When a robot's door opens it sinks into the body. This part is the fixed panel that hides it, below the door opening.

Heights are from the floor, radii from the robot's axis. The body shell has a pointed opening with half widths of 135 mm at 613, 123 at 549, 103 at 486, 75 at 441 and 40 at 411, closing at 401. Behind its edge lies a conical seat, radius 201 at 613 mm, widening downward by 0.55 degrees. The seat is about 7 mm wide at the tip and narrows to just under 2 mm at the sill; beyond it the shell's inner face stands clear of the cone. The door moves directly behind, at radius 197, and must never touch. The panel's upper edge is the sill, at 613 mm.

A separate blank panel, 1.3 mm thick, sits flush in the lower tip. It is 146 mm wide and rises to 460 mm, with 1 mm of play all round. Guests see the shield at arm's length, and suitcases knock against it. It is white like the shell, 2,000 a year.

The space between seat and door is only 4 mm at the sill, and that sets the wall. At 2.5 mm it leaves 1.5 mm to the door there, growing to 3.5 mm at the tip. A wall of 3.5 mm would leave half a millimetre.

The panel is a piece of the same cone as the seat, so it lies flat against it all round. It reaches 5 mm beyond the opening's edge, which gives a bonding strip and hides the joint behind the shell. At the sill less than 2 mm of that strip touches the seat, and a wedge of up to 1.8 mm stands open behind the rest, so the adhesive must be one that fills such a gap. The top is cut level at 613 mm.

For the blank panel, the tip has a recess 1.3 mm deep. Inside it the wall is cut through, leaving a ledge 4 mm wide to bond to.

ABS matches the shell in paint and bonding, and takes knocks. It is injection moulded, parted on the inner face and gated at the sill, then painted.

The part in CadQuery (millimetres):

```python
"""Shield."""

import math
import cadquery as cq

SILL_Z = 613
WAIST_R = 210.5
BODY_DRAFT = 0.55  # degrees by which the seat's cone narrows upward
RIM_Z = 874
FLANGE_END_Y = -100
OPENING = [(0, 401), (40, 411), (75, 441), (103, 486), (123, 549), (135, 613), (142, 690), (145, 760), (146, 810), (147, 880)]
BEVEL = [(0, 341), (52, 354), (93, 396), (122, 460), (140, 540), (149, 613), (155, 690), (158, 760), (159, 810), (160, 880)]
LAND_R = 201
SHIELD_T, SHIELD_LAP = 2.5, 5
WINDOW = [(73, 441), (61, 454), (46, 461)]  # upper corner of the recess in the shield's tip
WINDOW_T, WINDOW_LEDGE = 1.3, 3


def tan(angle):
    return math.tan(math.radians(angle))


def both_sides(half):
    """A row of points from the centre line outward, with its mirror image before it."""
    return [(-p[0], *p[1:]) for p in half[:0:-1]] + list(half)


def turned(*points):
    """A solid about Z from its section in (radius, height)."""
    return cq.Workplane("XZ").polyline(points).close().revolve(360, (0, 0), (0, 1))


def waist(z, at_sill=WAIST_R):
    return at_sill - (z - SILL_Z) * tan(BODY_DRAFT)


def land(inset=0, high=RIM_Z + 100):
    """The cone on which the shield lies, behind the opening's edge."""
    low = BEVEL[0][1] - 30
    return turned((0, low), (waist(low, LAND_R) - inset, low), (waist(high, LAND_R) - inset, high), (0, high))


def from_front(back=FLANGE_END_Y):
    """The plane for outlines as seen from the door side, to be drawn through the shell."""
    return cq.Workplane("XZ", origin=(0, back, 0))


def opening(grow=0):
    curve = cq.Edge.makeSpline([cq.Vector(x, z, 0) for x, z in both_sides(OPENING)])
    points = [
        curve.positionAt(k / 40) + curve.tangentAt(k / 40).cross(cq.Vector(0, 0, grow))
        for k in range(41)
    ]
    return from_front().spline([(p.x, p.y) for p in points]).close().extrude(200)


def window(inset):
    (x0, z0), (x1, z1), (x2, z2) = WINDOW
    start = (x0 + 5 - inset, z0 - 9 - inset)
    middle = (x1 - inset / 2, z1 - inset)
    end = (x2, z2 - inset)
    return (
        from_front()
        .moveTo(-start[0], z0 - 60)
        .lineTo(start[0], z0 - 60)
        .lineTo(*start)
        .threePointArc(middle, end)
        .lineTo(-end[0], end[1])
        .threePointArc((-middle[0], middle[1]), (-start[0], start[1]))
        .close()
        .extrude(200)
        .intersect(opening(-inset))
    )


shield = (
    opening(SHIELD_LAP)
    .intersect(land(high=SILL_Z))
    .cut(land(SHIELD_T))
    .cut(window(0).cut(land(WINDOW_T)))
    .cut(window(WINDOW_LEDGE + 1))
)

result = shield
```
